- Three servos form the thigh of a walking robot. This piece ties them together on the thigh's right side; another does so on the left.
- Datum: hip centre; y back, z up, x from the thigh's middle.
- All three have flange faces at x = 14.5 from the middle, with M2.5 threads.
- Upper servo: threads at z = −71.5. Lower servo: at z = −78. Both at y = 4.5, −12.5 and −29.5.
- Rear servo: threads at y = 15.3, z = −64.3 and −81.3.
- Each servo's cover stands 3.25 mm proud of the flange. It is 22 mm wide and runs from 32 mm on the tail's side of the servo's axis to 11 mm on the other. The axes are at (y, z) = (0, −56.5), (0, −93) and (30.3, −76.8); the first two tails point forward, the third up.
- Pulleys and a crank turn beyond x = 21. The crank's post, 11 mm thick at its root, reaches inward from there, 32 mm from the rear servo's axis; the foremost place of its centre is y = 25.6, z = −108.5.
- Load: up to 2.8 N m of fore-and-aft bending between upper and lower servo, shared with the left side.
- Two a year, one for each leg.

The servo cases are the thigh's structure, and this strip bridges the gaps between them. All eight threads lie in one plane, so a flat plate is enough. It is printed solid in ABS on the face that seats on the servos, and the bending then runs along the layers.

The space between the covers settles the outline. A bar 14 mm high runs forward between the upper and lower servos' covers, and a stem 7.8 mm wide runs up and down in front of the rear servo's cover. The edges beside the covers keep 0.25 mm from them.

At 4.5 mm thick, the strip ends at x = 19 and leaves 2 mm to the pulleys. Countersunk M2.5 screws keep that space free. Half of 2.8 N m over the 34 mm between the outer screws of a row is 1.4 / 0.034 = 41 N a screw.

CAD program (build123d, mm):

```python
"""Right servo strip: the left one, mirrored. Here x is positive to the left, so it lies at x = -14.5 to -19."""

from functools import cache
from build123d import *

X = Vector(1, 0, 0)
Y = Vector(0, 1, 0)
CUT = Mode.SUBTRACT
SUNK_HEAD = {2: 3.8, 2.5: 4.7, 3: 5.5, 6: 13.44}
SUNK_LAND = {2: 0.3, 2.5: 0.3, 3: 0.3, 6: 0}
HOLE_PLAY = 0.3
RX_FLANGE = 14.5
RX_COVER_HALF = 11
RX_ROW, RX_STATIONS = 15, (4.5, -12.5, -29.5)
COVER_PLAY = 0.25
UPPER_SERVO_Z = -56.5
LOWER_SERVO_Z = -93
KNEE_SERVO = (30.3, -76.8)
CHEEK = 19
THIGH_FRONT = -34


def spot(axis, at, u, v):
    """The point u, v on the plane across an axis: (y, z) across X, (x, z) across Y, (x, y) across Z."""
    return Vector(at, u, v) if axis.X else Vector(u, at, v) if axis.Y else Vector(u, v, at)


def outline(axis, at, corners):
    """A sketch through corners (u, v) or (u, v, radius)."""
    face = Face(Wire.make_polygon([spot(axis, at, *c[:2]) for c in corners]))
    for c in corners:
        if len(c) > 2:
            face = face.fillet_2d(c[2], [min(face.vertices(), key=lambda p: (Vector(p) - spot(axis, at, *c[:2])).length)])
    return face


def prism(axis, a, b, corners, mode=Mode.ADD):
    extrude(outline(axis, a, corners), amount=b - a, dir=axis, mode=mode)


def section(profile):
    """The sketch of a turned shape, from (radius, z)."""
    return outline(Y, 0, profile)


def bores(out, at, centres, profile):
    """Turned holes in the face that looks along out."""
    with Locations(*[Plane(spot(out, at, *c), z_dir=out) for c in centres]):
        add(Solid.revolve(section(profile), 360, Axis.Z), mode=CUT)


def sunk_holes(out, at, centres, size, depth, above=0):
    head, r, land = SUNK_HEAD[size] / 2, (size + HOLE_PLAY) / 2, SUNK_LAND[size]
    top = max(above, 0.2)
    bores(out, at, centres, [(0, top), (head + 0.1, top), (head + 0.1, 0.1 - land), (r, r - head - land), (r, -depth), (0, -depth)])


def thigh_row(z, stations=RX_STATIONS):
    return [(y, z) for y in stations]


STRIP_SCREWS = thigh_row(UPPER_SERVO_Z - RX_ROW) + thigh_row(LOWER_SERVO_Z + RX_ROW) + [(KNEE_SERVO[0] - RX_ROW, KNEE_SERVO[1] - y) for y in RX_STATIONS[:2]]
COVER_EDGE = RX_COVER_HALF + COVER_PLAY


@cache
def make_left_servo_strip():
    with BuildPart() as strip:
        upper, lower, back = UPPER_SERVO_Z - COVER_EDGE, LOWER_SERVO_Z + COVER_EDGE, KNEE_SERVO[0] - COVER_EDGE
        prism(X, RX_FLANGE, CHEEK, [(THIGH_FRONT - 1, upper, 5), (COVER_EDGE, upper, 1), (COVER_EDGE, -60, 2), (back, -60, 2), (back, -103.5, 2), (COVER_EDGE, -103.5, 2), (COVER_EDGE, lower, 1), (THIGH_FRONT - 1, lower, 5)])
        sunk_holes(X, CHEEK, STRIP_SCREWS, 2.5, CHEEK - RX_FLANGE)
    return strip.part


part = make_left_servo_strip()

with BuildPart() as other:
    add(mirror(part, Plane.YZ, mode=Mode.PRIVATE))

result = other.part
```
